A motor in a robot finger drives a reducer through a small toothed belt, and this is the driven wheel. All positions are measured outward along the reducer's axis from its input face.

- Belt: 1 mm pitch, 2 mm wide, 0.35 mm thick behind the teeth. The motor's 20-tooth pulley has flanges at 2.2 and 4.7, and the speed must fall by 2.1:1.
- Shaft: 2.97 mm, with a flat 1.185 mm from the axis and a collar ending at 2.2.
- The shaft's outer bearing begins at 3.7 with a flange 6.1 mm across. A fixed boss 6.6 mm across surrounds it from 4.3 outward.
- A fixed plate lies at 4.9. The wheel and its belt turn in a recess 16.4 mm across.
- Peak torque 16 mN m, at 2,860 rpm.
- Quantity: 100 a year.

A ratio of 2.1 from 20 teeth gives 42, and an outside diameter of 13.15 mm. With the belt on it is 13.85, well inside the recess. The motor's flanges already guide the belt, so this wheel has none.

The awkward part is the length. The belt needs the full 2.5 mm between 2.2 and 4.7, but the bearing begins at 3.7. I therefore recess the outer face, 7.0 mm across and down to 3.55, and let the rim reach over the bearing and its boss. That leaves 0.2 mm round the boss and 0.15 mm in front of the bearing.

The hub keeps 1.35 mm on the shaft. Its flat takes the torque, about 18 N at its edge, and retaining compound holds the wheel against the collar.

It is cut from 7075 pulley stock, so the belt's grooves are already there. It is recessed, drilled to 2.4 mm, which leaves the metal for the flat, and parted off, and the D-shaped bore is broached through.

The model, in build123d:

```python
"""Input pulley. In the finger, its rim reaches over the outer bearing."""

import math
from collections import namedtuple
from build123d import *

LINK_HALF = 10
REDUCER_L = 13.6
PULLEY = (2.2, 4.7)
SHAFT_SEAT_D = 3
SHAFT_FLAT = 1.2
Belt = namedtuple("Belt", "pitch depth flank floor cord back")
TN10, AT3 = Belt(1, 0.45, 35, 0.12, 0.11, 0.35), Belt(3, 1, 25, 1.55, 0.2, 0.8)
Teeth = namedtuple("Teeth", "count belt outside")
MOTOR_TEETH, INPUT_TEETH, BASE_TEETH, KNUCKLE_TEETH = (Teeth(count, belt, round(count * belt.pitch / math.pi - 2 * belt.cord, 2))
                                                       for count, belt in ((20, TN10), (42, TN10), (53, TN10), (20, AT3)))
Bearing = namedtuple("Bearing", "bore outside width flange flange_t")
F682ZZ = Bearing(2, 5, 2.3, 6.1, 0.6)
PIP_FACE = REDUCER_L - LINK_HALF
CAP_T = 0.3
CAP_GAP = 0.1
BEARING_END = LINK_HALF - CAP_T - CAP_GAP  # the bearings in the finger's flanks end under their caps
FINGER_OUTBOARD = BEARING_END - F682ZZ.width - PIP_FACE
PLATE_BOSS_D = 6.6
Z = Vector(0, 0, 1)


def disc(r, *centres):
    with BuildSketch() as sketch:
        with Locations(*(centres or [(0, 0)])):
            Circle(r)
    return sketch.sketch


def outline(*corners):
    """A polygon; a corner's third number is its radius."""
    with BuildSketch() as sketch:
        points = [tuple(c[:2]) for c in corners]
        clockwise = sum((b[0] - a[0]) * (b[1] + a[1]) for a, b in zip(points, points[1:] + points[:1])) > 0
        Polygon(*points[::-1 if clockwise else 1], align=None)
        for u, v, r in (c for c in corners if len(c) == 3 and c[2]):
            fillet(sketch.vertices().sort_by_distance((u, v, 0))[0], r)
    return sketch.sketch


def panel(u0, v0, u1, v1, r=0):
    return outline((u0, v0, r), (u1, v0, r), (u1, v1, r), (u0, v1, r))


def combined(plus, minus=(), within=None):
    with BuildSketch() as sketch:
        for shape in plus:
            add(shape)
        for shape in minus:
            add(shape, mode=Mode.SUBTRACT)
        if within:
            add(within, mode=Mode.INTERSECT)
    return sketch.sketch


def along_z(sketch, z0, z1, mode=Mode.ADD):
    return extrude(Plane.XY.offset(z0) * sketch, z1 - z0, Z, mode=mode)


def flatted(d, flat):
    """A round with a flat toward -x."""
    return combined([disc(d / 2)], [panel(-d, -d, -flat, d)])


def toothed(teeth):
    """A pulley's outline, with its belt's own grooves, as pulley stock has them."""
    belt, tip = teeth.belt, teeth.outside / 2
    mouth = belt.floor / 2 + belt.depth * math.tan(math.radians(belt.flank))
    groove = outline((tip - belt.depth, -belt.floor / 2), (tip, -mouth), (tip + 1, 0), (tip, mouth), (tip - belt.depth, belt.floor / 2))
    with BuildSketch() as sketch:
        Circle(tip)
        with PolarLocations(0, teeth.count):
            add(groove, mode=Mode.SUBTRACT)
    return sketch.sketch


CUT = Mode.SUBTRACT
INPUT_RECESS = (PLATE_BOSS_D + 0.4, FINGER_OUTBOARD - 0.15)  # diameter and floor
teeth = INPUT_TEETH
recess = INPUT_RECESS

with BuildPart() as pulley:
    along_z(toothed(teeth), *PULLEY)
    along_z(flatted(SHAFT_SEAT_D, SHAFT_FLAT), *PULLEY, CUT)
    if recess:
        along_z(disc(recess[0] / 2), recess[1], PULLEY[1], CUT)

result = pulley.part
```
